A drone's 5 litre tank rests on two rails and is strapped down. Four of these parts, one at each rail end, keep it from sliding fore and aft.

Datum: the rail's top face, at the bolt's axis.

- An M3 bolt passes down through 22 mm of rails. Its nut needs 4 mm more.
- The tank's end wall is 10 mm from the axis. Its lower edge is rounded, so the wall is upright only from 14 mm up.
- Leave 1.5 to 2.5 mm to the wall for the tank's scatter in length.
- The full tank is about 5.8 kg. In a 3 g stop two of these share it: 85 N each.
- No sharp edge towards the tank.
- Wet, outdoors; 800 a year.

The stop must reach past the tank's rounded lower edge, or the tank could ride up over it. So it is 16 mm high, and its side is upright to 15 mm, just above the 14 mm where the tank's wall begins. The last millimetre is chamfered to spare the plastic.

A round post needs no lining up with the wall, so I turn it from 16 mm bar in 6061-T6. Its 8 mm radius leaves 2 mm to the tank.

The bolt's head sits in a 6 mm counterbore on a 7 mm floor. The bolt then spans 7 + 22 + 4 = 33 mm, and a 35 mm screw does. With the head on top it would need 45 mm.

A push of 85 N at 15 mm tries to tip the post about its 8 mm edge. The bolt has to hold it down with 85 × 15 / 8 = 159 N, which a tightened M3 gives easily.

CAD program (build123d, mm):

```python
"""Tank stop."""

from build123d import *

M3_CLEAR = 3.4
TANK_STOP_D, TANK_STOP_H, TANK_STOP_FLOOR, TANK_STOP_BORE = 16, 16, 7, 6
UP = (Align.CENTER, Align.CENTER, Align.MIN)

with BuildPart() as stop:  # on each end of the tank rails, it holds the tank fore and aft
    Cylinder(TANK_STOP_D / 2, TANK_STOP_H, align=UP)
    chamfer(stop.edges().sort_by(Axis.Z)[-1], 1)
    with Locations((0, 0, TANK_STOP_H)):
        CounterBoreHole(M3_CLEAR / 2, TANK_STOP_BORE / 2, TANK_STOP_H - TANK_STOP_FLOOR)

result = stop.part
```
